A linear actuator that raises a person stands on a steel foot plate. A pair of lugs holds its lower pin, and this is one of them.

- Pin: 12 mm, level, with its axis 17 mm above the foot plate.
- The actuator's eye is 26 mm wide and 12 mm in radius. It needs 0.3 mm of play on each side and swings by about one degree.
- The foot plate reaches 35 mm to the front and to the rear of the pin.
- Load on each lug: 4,000 N, pressing down at 81° to the floor.
- The holes of the two lugs must line up once both are in place.
- Dry, indoors. Needed: four a year.

The thrust goes almost straight down into the foot, so a short, plain lug is enough. It is laser cut from 8 mm stainless 304 and welded to the plate.

The 12.2 mm hole is reamed through both lugs after welding, which removes the weld's distortion from the pin's fit. The pin bears on about 12 x 7 mm between the hole's lead-ins: 4,000 N over 84 mm² is 48 MPa.

The top is a 13 mm radius about the pin. From there the sides spread to a 36 mm base, inside the 70 mm available. The level part of the thrust, 4,000 N x cos 81° = 626 N at 17 mm, bends that base by only about 6 MPa.

The part in CadQuery (millimetres):

```python
"""Lift ear, drawn lying flat: the pin's axis is z, y is up, and the foot plate's top is at y = -17.

MAST_Z, the plate's top, and the 123 in LIFT_BASE, the pin's axis, are heights above the floor.
"""

import cadquery as cq

LEAD_IN = 0.5
FRAME_TOP = 88
PAD_T = 10
FOOT_T = 8
MAST_Z = FRAME_TOP + PAD_T + FOOT_T
EYE_HOLE = 12.2
ACTUATOR_EYE_R = 13
CARRIER_T = 8
LIFT_BASE = (153, 123)

height = LIFT_BASE[1] - MAST_Z
base = 36

lug = (
    cq.Workplane("XY")
    .moveTo(-base / 2, -height)
    .lineTo(base / 2, -height)
    .lineTo(ACTUATOR_EYE_R, 0)
    .threePointArc((0, ACTUATOR_EYE_R), (-ACTUATOR_EYE_R, 0))
    .close()
    .moveTo(0, 0)
    .circle(EYE_HOLE / 2)
    .extrude(CARRIER_T)
    .edges(cq.selectors.RadiusNthSelector(0))
    .chamfer(LEAD_IN)
)

result = lug
```
